In an air hammer for rock, a rotating sleeve takes the piston's slow turning and passes it to the drill steel. This is that sleeve.

Measured upward from the hammer's nose face:

- Housing: bore 52.5 mm up to 20, then 62 mm.
- Fixed bronze thrust face at 205; leave 0.5 mm of end play.
- Bush that holds the steel: 44.06 mm outside for a press fit in a 44 mm bore, 84 long, pressed in from below, flush with the nose. The steel pushes it upward with up to 10 kN.
- Piston stem: a hexagon 35.8 mm across flats and 92 long, round above it at 39.9 mm. The hexagon's lower end moves between 86 and 158.
- Torque 20 N m, while the piston slides through at about 1,800 strokes a minute.
- Oil mist and some rock dust.

Make 40 a year.

The torque is small, but the piston's hexagon slides in this part at every blow, so wear decides. I turn and bore it from 16MnCr5, broach the hexagon, then case harden and grind the outside and the bush's 44 mm bore. Hardening can move that bore by as much as the 0.06 mm of the press fit.

The body is 61.9 mm across, which leaves 0.1 mm to turn in the housing, and 204.5 long for the end play. A 52 mm nose, 20 long, passes the housing's smaller bore, and the step behind it stops the chuck from falling out.

The hexagon, 36.1 across flats, runs from 84 to 176. That ends 2 mm below the round stem at its lowest point, and 18 mm still engage at the highest. Above it the bore opens to 44 mm, to clear the stem.

The hexagon's lower end is also the bush's stop. With 0.8 mm allowed for a chamfer on the bush, the ring there has about 280 mm², so 10 kN presses it with some 35 MPa, and the press fit needn't carry the thrust.

The part in build123d (millimetres):

```python
"""Chuck."""

import math
from functools import cache
from build123d import *

UP = (0, 0, 1)


def sin(degrees):
    return math.sin(math.radians(degrees))


def cos(degrees):
    return math.cos(math.radians(degrees))


def polar(radius, degrees):
    return radius * cos(degrees), radius * sin(degrees)


def circle_of(d, count, start=0):
    return [polar(d / 2, start + 360 * k / count) for k in range(count)]


NOSE_L = 128
NECK_L = 56
HEAD_FLANGE_T = 28
FRONT_HEAD_L = NOSE_L + NECK_L + HEAD_FLANGE_T
STEM_HEX = 36
STEM_HEX_L = 92
OVERRUN = 22
SPIGOT_H = 4
LINER_FLANGE_T = 3
CHUCK_D, CHUCK_NOSE_D, CHUCK_NOSE_L, CHUCK_BUSH_D, CHUCK_ROOM_D, CHUCK_CLEAR = 62, 52, 20, 44, 44, 2  # the chuck stays clear of the piston at the end of its overrun
SHANK_L = 108
CHUCK_L = FRONT_HEAD_L - SPIGOT_H - LINER_FLANGE_T - 0.5
CHUCK_BUSH_L = SHANK_L - OVERRUN - CHUCK_CLEAR


def outline(corners, plane=Plane.XY):
    """A sketch through (x, y) or (x, y, radius) corners."""
    with BuildSketch(plane) as sketch:
        points = [c[:2] for c in corners]
        turn = sum(a[0] * b[1] - a[1] * b[0] for a, b in zip(points, points[1:] + points[:1]))
        Polygon(*(points if turn > 0 else points[::-1]), align=None)
        for corner in corners:
            if len(corner) == 3:
                fillet(sketch.vertices().sort_by_distance(corner[:2])[0], corner[2])
    return sketch.sketch


def turned(profile, mode=Mode.ADD):
    """Revolves (radius, z) points about z."""
    revolve(outline(profile, Plane.XZ), Axis.Z, mode=mode)


def hexagon(flats, z, length, mode=Mode.ADD):
    extrude(outline(circle_of(flats / cos(30), 6), Plane.XY.offset(z)), length, dir=UP, mode=mode)


CHUCK_HEX_TOP = CHUCK_BUSH_L + STEM_HEX_L
CHUCK_PROFILE = [(CHUCK_BUSH_D / 2, 0), (CHUCK_NOSE_D / 2 - 0.5, 0), (CHUCK_NOSE_D / 2, 0.5), (CHUCK_NOSE_D / 2, CHUCK_NOSE_L), (CHUCK_D / 2 - 0.6, CHUCK_NOSE_L), (CHUCK_D / 2 - 0.05, CHUCK_NOSE_L + 0.5),
                 (CHUCK_D / 2 - 0.05, CHUCK_L), (CHUCK_ROOM_D / 2, CHUCK_L), (CHUCK_ROOM_D / 2, CHUCK_HEX_TOP), (STEM_HEX / 2, CHUCK_HEX_TOP), (STEM_HEX / 2, CHUCK_BUSH_L), (CHUCK_BUSH_D / 2, CHUCK_BUSH_L)]


@cache
def make_chuck():
    with BuildPart() as part:
        turned(CHUCK_PROFILE)
        hexagon(STEM_HEX + 0.1, 0, CHUCK_L, Mode.SUBTRACT)
    return part.part


result = make_chuck()
```
